- Lid over the electrics on each side of a robot's table axis; it must slide out to the rear for service.
- Datum: middle of the axis for x, z from the bench, y from the base's rear.
- Axis bed: side at x = 50, up to z = 132.
- Axis end blocks: shoulders at z = 107, out to x = 65, at y = 16 to 26 and 494 to 504.
- Side wall: groove from x = 201 to 204, z = 127 to 129.5.
- Rear and front panels bear at y = 8 and 516; their lips pass over at z = 131.
- Leads beneath reach z = 124.5.
- An M4 earth stud on the side facing the axis, at y = 21, where the end block is recessed from z = 107 to 116.
- Load: a resting hand, 50 N.
- 600 a year, for the right and left sides.

The side wall offers a groove and the axis offers two shoulders, so the deck can lie in place without screws. I use 2 mm 5052-H32 sheet, laser-cut, with one bend. The flat edge enters the groove by 2.5 mm. The other edge turns down as a flange and stands on the shoulders at z = 107.

The flange also carries the free span of 468 mm between the shoulders. Taken alone, 2 x 22 mm has 1,775 mm⁴, and 50 N in the middle bends it 0.9 mm. The leads are 2.5 mm below the sheet.

The length is 507 mm, 0.5 mm short at each end, and the flange stands 0.5 mm off the bed, so the deck slides freely. A hole for the earth stud lies near both ends of the flange. Turned half round, the same piece then fits the other side, and one shape covers all 600.

CAD program (CadQuery, mm):

```python
"""Deck. x = 0 is the outside of the flange beside the axis bed, 50.5 from the axis's middle; y = 0 is the middle of the deck's length, 262 from the base's rear;
z counts from the bench. The flat edge lies in the side wall's groove."""

import cadquery as cq

SIDES = (1, -1)
CLEAR = {3: 3.4, 4: 4.5, 5: 5.5, 6: 6.6, 8: 9}
BASE_HALF = 225
BASE_REAR, BASE_FRONT = 8, 516  # ends of the side profiles
SIDE_W = 24
FLOOR_HALF = BASE_HALF - SIDE_W
DECK_T, DECK_Z = 2, 127
DECK_GROOVE, DECK_FOOT, DECK_PLAY, RUN_OUT = 3, 107, 0.5, 9
DECK_STUD = 241
AXIS_W = 100

DECK_X, DECK_Y, DECK_STUD_Z = AXIS_W / 2 + DECK_PLAY, (BASE_REAR + BASE_FRONT) / 2, DECK_FOOT + RUN_OUT / 2

half, wide, r = DECK_Y - BASE_REAR - DECK_PLAY, FLOOR_HALF + DECK_GROOVE - DECK_X - DECK_PLAY, DECK_T
top = DECK_Z + DECK_T

deck = (
    cq.Workplane("XZ")
    .moveTo(0, DECK_FOOT)
    .lineTo(0, DECK_Z - r)
    .tangentArcPoint((DECK_T + r, top), relative=False)
    .lineTo(wide, top)
    .lineTo(wide, DECK_Z)
    .lineTo(DECK_T + r, DECK_Z)
    .tangentArcPoint((DECK_T, DECK_Z - r), relative=False)
    .lineTo(DECK_T, DECK_FOOT)
    .close()
    .extrude(half, both=True)
)

# the rear one takes the earth stud
holes = (
    cq.Workplane("YZ")
    .pushPoints([(s * DECK_STUD, DECK_STUD_Z) for s in SIDES])
    .circle(CLEAR[4] / 2)
    .extrude(DECK_T)
)

result = deck.cut(holes)
```
